This lever turns a steering servo's motion into the push and pull of two tie rods on an outdoor robot. 200 are needed a year.

Datum: the servo's axis, at its output face; z points up into the servo.

- Servo: a 12 mm pilot stands 4 mm out of the face, with four M5 threads at (±10, ±10). Torque is 20 Nm, 40 at peak.
- Tie rods: the ball joints' centres are at (-59, ±20). Their M8 screws come from below, and each ball, 12 mm wide, needs a flat face 8 mm below the servo's.
- One rod may take the whole peak torque: 720 N with the wheels straight, and up to 4.9 kN at 45°, where the outer wheel's rod passes the servo's axis at only 8.2 mm.
- Motion: ±45°. The servo's bracket has a leg on each side, 40 mm wide in x, with inner faces at y ±67. The lever must clear them at 45° and stop on them soon after.
- Splashed from below.

The two faces are 8 mm apart, so a flat plate of that thickness does the job without a step. I cut it by laser from S235. Steel gives the M8 threads one full diameter of grip, and zinc plating suits the splashes.

The outline runs round three eyes: 23 mm radius at the servo and 12 mm at each pin. The pin eyes also set the stop. At 45° they pass the corner of the bracket's leg by 1.5 mm, and between 46° and 47° they touch it, so no stop screw is needed.

At peak torque the four M5 screws, 14.1 mm from the axis, share 40 / 0.0141 = 2.8 kN, or about 700 N each.

The M8 screws don't bear the peak torque near full lock. There up to 4.9 kN pulls at the ball's centre, 6 mm below the plate, and bends a screw with 29 Nm: about 940 MPa, where a stainless one yields at 450. So I ask the designer of the servo's control to limit its torque to 15 Nm beyond 35° on either side. That leaves 1.8 kN and about 350 MPa, and turning the tyres there takes less than 5 Nm. The screws rely on this limit, so no robot may steer under power until it is set.

Pilot, screw holes and threads are drilled in one jig, because their places set the steering angles. Tumbling takes off the laser's burr before plating.

The part in build123d (millimetres):

```python
"""Crank. z = 0 is its underside; the servo's output face lies on its top, at z = 8."""

import math
from build123d import *

CLEAR = {3: 3.4, 4: 4.5, 5: 5.5, 6: 6.6, 8: 9, 10: 11}
LEVER_T = 8
CRANK_LENGTH = 59
CRANK_SPREAD = 20
CRANK_BOLTS = 10
CRANK_PILOT = 12
SIDES = (1, -1)


def square(half):
    return mirrored(half, half)


def mirrored(x, y):
    return [(u * x, v * y) for u in SIDES for v in SIDES]


def lever(eyes):
    """The outline round a row of eyes (x, y, radius), taken anticlockwise."""
    with BuildSketch() as shape:
        points = []
        for (x, y, r), (u, v, s) in zip(eyes, eyes[1:] + eyes[:1]):
            way = math.atan2(v - y, u - x) - math.acos((r - s) / math.dist((x, y), (u, v)))
            points += [(x + r * math.cos(way), y + r * math.sin(way)), (u + s * math.cos(way), v + s * math.sin(way))]
        with BuildLine():
            for k, (x, y, r) in enumerate(eyes):
                a, b = points[2 * k - 1], points[2 * k]
                long_way = (a[0] - x) * (b[1] - y) < (a[1] - y) * (b[0] - x)
                RadiusArc(a, b, r if long_way else -r, short_sagitta=not long_way)
                Line(b, points[2 * k + 1])
        make_face()
    return shape.sketch


CRANK_PINS = {hand: (-CRANK_LENGTH, hand * CRANK_SPREAD) for hand in SIDES}

with BuildPart() as crank:
    with BuildSketch():
        add(lever([(0, 0, 23), (*CRANK_PINS[1], 12), (*CRANK_PINS[-1], 12)]))
        for d, spots in ((CRANK_PILOT, [(0, 0)]), (CLEAR[5], square(CRANK_BOLTS)), (8, CRANK_PINS.values())):
            with Locations(*spots):
                Circle(d / 2, mode=Mode.SUBTRACT)
    extrude(amount=LEVER_T)

result = crank.part
```
